This part joins a servo motor to the bearing block of a ball-screw module and encloses the coupling. Distances are from the block's outer face, along the screw's axis.

- Block: a 24 mm bore on the axis, free for 3 mm before the bearing, and four M4 threads on a 38 mm circle at 45 degrees.
- On the screw: a spacer of 16.5 mm diameter, then a locknut of 23 mm from 4.5 to 12.5 mm, fitted from the motor's side. The screw ends at 27 mm.
- Coupling: one disc pack between two clamping hubs, 34 mm diameter, from 14 to 48 mm. Its clamp screws, at 20.5 and 40 mm, are tightened from above.
- Motor: 60 mm square flange, 49.96 mm pilot 3 mm high, four M5 screws on a 70 mm circle. The shaft is 30 mm long and must enter the coupling by at least 13 mm.
- The mounting surface lies 42 mm below the axis; stay above it.
- Motor torque up to 3.8 N m; motor mass 1.1 kg.
- A dust-tight lid will close the top.

Yearly quantity: 180.

The motor's face sits 62 mm from the block. The shaft then enters the coupling by 16 mm and ends 5 mm short of the screw.

I mill and bore it from 6061-T6 in three set-ups. A 48 mm bay runs in from the motor's end and leaves a 4 mm wall at the block. That bore lets the M4 heads on the 38 mm circle pass, since they reach 45 mm across, and still leaves a 1 mm step below the 50 mm pilot seat. A 19 mm hole in the wall clears the spacer.

A 2 mm spigot of 23.96 mm centres the housing in the block. The coupling's one disc pack takes up tilt, but only about 0.02 mm of offset, and the spigot's play can use that up alone. So I centre the part by its pilot seat before I mill the spigot, and keep the two axes within 0.02 mm of each other. The motor has 0.02 mm of play to each side in its seat: its screws are tightened last, after the coupling is clamped, so that it settles in line. At worst 0.02 + 0.02 − 0.02 = 0.02 mm remains.

The housing's flange for the motor is 60 mm wide and 8 mm thick, with M5 threads 12 mm deep. On top, a 35 × 19 mm window spans both clamp screws. Two M3 threads beside it hold the lid. The lower edges are bevelled.

CAD program (OpenSCAD, mm):

```openscad
// Coupling housing. x = 0 is the block's outer face, with the motor toward -x; z = 0 is the mounting surface.

$fn = 96;
eps = 0.01;

PITCH = 0.8;      // M5
CLEARANCE = 4.5;  // M4
LEAD_IN = 0.5;
PILOT_PLAY = 0.04;
AXIS = 42;
BOLT_CIRCLE = 38;
SHOULDER_BORE = 24;
BAY = 48;
BAY_WALL = 4;
SPIGOT = 2;
SPIGOT_BORE = 19;
PILOT_DEPTH = 4;
MOTOR_TAP = 12;
HOUSING_FOOT = 3;
HOUSING_TOP = AXIS + BAY / 2 + 4.5;
HOUSING_BEVEL = [13, 5];
LID_SCREW_INSET = 5;
WINDOW_WIDTH = 19;
WINDOW_INSET = 8.5;
WINDOW_ROUND = 3.5;

SERVO_SIDE = 60;
SERVO_PILOT = 50;
SERVO_CIRCLE = 70;
SERVO_SCREW = 5;
HOUSING = 62;
FLANGE = 8;

BOLT_OFFSET = BOLT_CIRCLE / 2 * cos(45);
MOTOR_OFFSET = SERVO_CIRCLE / 2 * cos(45);
LID_LENGTH = HOUSING - FLANGE - 2;
LID_MIDDLE = -(HOUSING - FLANGE) / 2;
face = -HOUSING;

// Rotations that point a hole along +x, -x and -z
PX = [0, 90, 0];
NX = [0, -90, 0];
NZ = [180, 0, 0];
BOTH = [-1, 1];

function bolt_holes(x, offset) =
    [for (a = BOTH, b = BOTH) [x, a * offset, AXIS + b * offset]];

function lid_holes(middle, z) =
    [for (side = BOTH) [middle + side * (LID_LENGTH / 2 - LID_SCREW_INSET), 0, z]];

module rectangle(u0, u1, v0, v1, radius) {
    translate([u0 + radius, v0 + radius])
        offset(r = radius)
            square([u1 - u0 - 2 * radius, v1 - v0 - 2 * radius]);
}

// Extrudes a (y, z) section from x toward +x
module along_x(x, length) {
    translate([x, 0, 0])
        rotate([90, 0, 90])
            linear_extrude(length)
                children();
}

module holes(mouths, into, d, depth, lead_in = 0) {
    for (mouth = mouths)
        translate(mouth) rotate(into) {
            translate([0, 0, -eps])
                cylinder(d = d, h = depth + eps);
            if (lead_in > 0)
                translate([0, 0, -eps])
                    cylinder(r1 = d / 2 + lead_in + eps, r2 = d / 2, h = lead_in + eps);
        }
}

// A blind thread, drilled two pitches deeper.
module tapped(mouths, into, size, depth) {
    holes(mouths, into, size - PITCH, depth + 2 * PITCH);
    holes(mouths, into, size, depth);
}

module housing_section() {
    w = SERVO_SIDE / 2 - 1;
    top_round = 1.5;
    hull() {
        polygon([
            [-w + HOUSING_BEVEL[0], HOUSING_FOOT],
            [w - HOUSING_BEVEL[0], HOUSING_FOOT],
            [w, HOUSING_FOOT + HOUSING_BEVEL[1]],
            [-w, HOUSING_FOOT + HOUSING_BEVEL[1]]
        ]);
        for (side = BOTH)
            translate([side * (w - top_round), HOUSING_TOP - top_round])
                circle(top_round);
    }
}

module flange_section() {
    w = SERVO_SIDE / 2;
    rectangle(-w, w, HOUSING_FOOT - 1, AXIS + w, 2);
}

module window() {
    reach = LID_LENGTH / 2 - WINDOW_INSET;
    rectangle(LID_MIDDLE - reach, LID_MIDDLE + reach,
              -WINDOW_WIDTH / 2, WINDOW_WIDTH / 2, WINDOW_ROUND);
}

// the spigot centres it in the bearing block
module spigot() {
    r = (SHOULDER_BORE - PILOT_PLAY) / 2;
    translate([0, 0, AXIS])
        rotate(PX)
            rotate_extrude()
                polygon([
                    [0, -eps],
                    [r, -eps],
                    [r, SPIGOT - LEAD_IN],
                    [r - LEAD_IN, SPIGOT],
                    [0, SPIGOT]
                ]);
}

difference() {
    union() {
        along_x(face + FLANGE - eps, HOUSING - FLANGE + eps) housing_section();
        along_x(face, FLANGE) flange_section();
        spigot();
    }
    holes([[face, 0, AXIS]], PX, SPIGOT_BORE, HOUSING + SPIGOT + eps);
    holes([[face, 0, AXIS]], PX, BAY, HOUSING - BAY_WALL);
    holes([[face, 0, AXIS]], PX, SERVO_PILOT, PILOT_DEPTH, LEAD_IN);
    tapped(bolt_holes(face, MOTOR_OFFSET), PX, SERVO_SCREW, MOTOR_TAP);
    holes(bolt_holes(0, BOLT_OFFSET), NX, CLEARANCE, BAY_WALL + eps);
    // the key reaches the coupling through this window
    translate([0, 0, HOUSING_TOP - 10])
        linear_extrude(10 + eps)
            window();
    holes(lid_holes(LID_MIDDLE, HOUSING_TOP), NZ, 3, 8);
}
```
